A motor slides on a plate to tension its belt. A strap round the motor is drawn sideways by two M3 screws, one on each side, and each screw needs something fixed to pull against.

Zero is the motor's axis, on the plate's top face; x is the direction of pull, y points to the side. The screw runs along x at y 29.3 and height 9.5. Its threaded lug begins at x 17.5. The plate has M3 threads, 7 mm deep, at x 28.5, y 15.5 and 22. The motor's can has a 26 mm radius and may come 1.5 mm nearer.

The frame ends at x 34.5, and at about y 32 on one side; neither part nor screw head may stand out by more than 0.1 mm. The other side is a mirror image, and one design must serve both. The belt asks for about 18 N per screw. 400 a year.

One small block, milled from 6061-T6 flat bar: 6 mm thick, 20 long and 15 high. It stands over the two threads and reaches out to the screw's line. It stays 0.8 mm from the motor's can even when the motor has come all the way.

The load is slight. 18 N at 9.5 mm height tips the block with 0.17 N m, and two M3 x 20 screws, straight down through it, hold that with 5 mm of thread in the plate.

The pulling screw passes through a 3.4 mm hole, 2.7 mm from the block's end. Its head sits in a 6.5 mm recess, 1.5 deep, which keeps it 1.5 mm inside the frame's edge. So near the end, the recess runs out through it, and an end mill cuts it easily.

Both faces have the recess. The same block, turned round, thus serves on the other side, and 3 mm of metal remains between the two.

The part in CadQuery (millimetres):

```python
"""Tension post. Zero is on the plate, at mid-thickness of the post's outer end (x 28.5, y 32 from the motor's axis); y runs inward from there."""

import math
import cadquery as cq

FRAME_D = 100
PLATE_T = 12.7
BULKHEAD_Z = 101.6
BULKHEAD_TOP = BULKHEAD_Z + PLATE_T
LIFT_Y = -43
BELT_PITCH = 2
BELT_TEETH = 130
PULLEY_TEETH = 75
CENTRES, BELT_ANGLE = (BELT_TEETH - PULLEY_TEETH) * BELT_PITCH / 2, 27
MOTOR_Y = LIFT_Y - CENTRES * math.sin(math.radians(BELT_ANGLE))
MOTOR_D = 52
STRAP_T = 0.8
LUG_D = 5
LUG_OFFSET = MOTOR_D / 2 + STRAP_T + LUG_D / 2
TENSION_Z = 123.8
TENSION_POST_W = 6
TENSION_POST_D = 20
TENSION_POST_H = 15
TENSION_EYE_Y, TENSION_RECESS_D, TENSION_RECESS = FRAME_D + MOTOR_Y - LUG_OFFSET, 6.5, 1.5  # from the post's outer end
TENSION_POST_HOLES = [(0, 10), (0, 16.5)]
CLEAR = {3: 3.4, 4: 4.5}


def eye(x, d, depth):
    """A cylinder along x on the eye's axis, starting at x."""
    return (
        cq.Workplane("YZ", origin=(x, TENSION_EYE_Y, TENSION_Z - BULKHEAD_TOP))
        .circle(d / 2)
        .extrude(depth)
    )


post = (
    cq.Workplane("XY")
    .box(TENSION_POST_W, TENSION_POST_D, TENSION_POST_H, centered=(True, False, False))
    .faces(">Z")
    .workplane(origin=(0, 0, 0))
    .pushPoints(TENSION_POST_HOLES)
    .hole(CLEAR[3])
    .cut(eye(-TENSION_POST_W / 2, CLEAR[3], TENSION_POST_W))
)
for side in (-1, 1):
    post = post.cut(eye(side * TENSION_POST_W / 2, TENSION_RECESS_D, -side * TENSION_RECESS))

result = post
```
